Between a drone's petrol engine and its vibration isolators sits one plate, exposed at the tail to heat, rain and fuel. The engine's four M6 bolts are at x ±58, z 455 and 595 from the centre line and the floor, on spacers 14 mm across. Four isolators stand at x ±36, z 470 and 565. Each clamps the plate between two 30 mm flanges, one on each face, whose 17.8 mm spigots reach 3.5 mm into it. The engine and propeller weigh about 6 kg, push forward with up to 340 N and twist with 17 N m. The bulkhead is 20 mm ahead of the plate. From it, three things run aft to the engine through the plate's middle: the 8 mm fuel hose, 14 mm to starboard at z 480; the 3 mm throttle rod, 14 mm to port at z 474; and four electrical leads, between z 513 and 540. Build 50 a year.

The plate shifts load by a short distance, from each engine bolt to the isolator 27 to 37 mm away. At 85 N of thrust per corner that is about 3 N m, and a strip 30 mm wide and 8 mm thick sees about 10 MPa. Strength doesn't set the thickness; the spigots do. Two of them enter each hole from opposite faces, 7 mm together, so 8 mm keeps them from touching.

It is laser-cut from 6061-T6, drilled and anodised black. The engine bolts pass through 6.6 mm holes, each in the middle of a 42 mm round lobe, and 8 mm fillets ease the corners between the lobes.

The centre carries no load, but the hose, the throttle rod and the leads must pass, so it has a window 42 mm wide and 117 mm high, which also lightens it. Its sides lie at x ±21, exactly where the isolators' flanges begin, so every flange keeps its seat, but for a sliver where the window's edge is rounded. The generator's 8 mm cable bends to port as it passes. A straight side would leave it less than 1 mm, while the plate can shift by 2.5 mm before the isolators stop it, so the cable could chafe through; a sleeve would only fill the gap and rub in its turn. So between the two port isolators the window bulges by 8 mm, to x 29, which leaves the cable over 6 mm. The plate is broad there, and its side stays at least 32 mm wide. Its holes would also take it back to front, with a straight side next to the cable again, so check as it is fitted that the bulge lies to port. Both edges of the window are rounded to 0.5 mm before the plate is anodised, so that they don't cut a lead or the hose that is laid too close.

The part in CadQuery (millimetres):

```python
"""Engine plate, where it stands in the drone: x to port from the centre line, y aft from the nose, z up from the floor. Its front face is at y 2755."""

import cadquery as cq

BODY = [(0, 0, 488, 488), (30, 73, 428, 537), (100, 120, 396, 583), (200, 148, 382, 633), (400, 170, 373, 700), (700, 177, 367, 745),
        (1000, 169, 365, 753), (1400, 153, 363, 728), (1800, 137, 365, 684), (2200, 116, 381, 647), (2500, 90, 406, 624), (2735, 64, 430, 607)]
BODY_END = BODY[-1][0]
THRUST_Z = 535
MOUNTS = [(x, z) for x in (36, -36) for z in (470, 565)]
MOUNT_H = 20
MOUNT_SPIGOT = (18, 3.5)
ENGINE_PLATE = 8
ENGINE_LUGS = [(x, z) for x in (58, -58) for z in (THRUST_Z - 80, THRUST_Z + 60)]
PLATE_Y = BODY_END + MOUNT_H


def crosscut(y):
    """An upright plane across the drone: its x to port, its y up, its z forward."""
    return cq.Plane(origin=(0, y, 0), xDir=(1, 0, 0), normal=(0, -1, 0))


(x, low), (_, high) = ENGINE_LUGS[:2]
middle = (low + high) / 2

plate = (
    cq.Workplane(crosscut(PLATE_Y))
    .moveTo(0, middle)
    .rect(2 * x, high - low)
    .extrude(-ENGINE_PLATE)
    .pushPoints(ENGINE_LUGS + [(x - 6, middle), (6 - x, middle)])  # lobes
    .circle(21)
    .extrude(-ENGINE_PLATE)
    .edges("|Y")
    .fillet(8)
)

# The window bulges to port, clear of the generator's cable
window = (
    cq.Workplane(crosscut(PLATE_Y))
    .polyline([(-21, low + 9), (21, low + 9), (21, 504), (29, 514), (29, 534), (21, 544), (21, high - 14), (-21, high - 14)])
    .close()
    .extrude(-ENGINE_PLATE)
    .edges("|Y")
    .fillet(8)
)

plate = (
    plate.cut(window)
    .pushPoints(ENGINE_LUGS)
    .circle(3.3)
    .cutBlind(-ENGINE_PLATE)
    .pushPoints(MOUNTS)
    .circle(MOUNT_SPIGOT[0] / 2)
    .cutBlind(-ENGINE_PLATE)
)

# Both edges of the window are rounded, for the leads and the hose
result = (
    plate.faces("|Y")
    .edges(cq.selectors.BoxSelector((-22, PLATE_Y - 1, low + 8), (30, PLATE_Y + ENGINE_PLATE + 1, high - 13), boundingbox=True))
    .fillet(0.5)
)
```
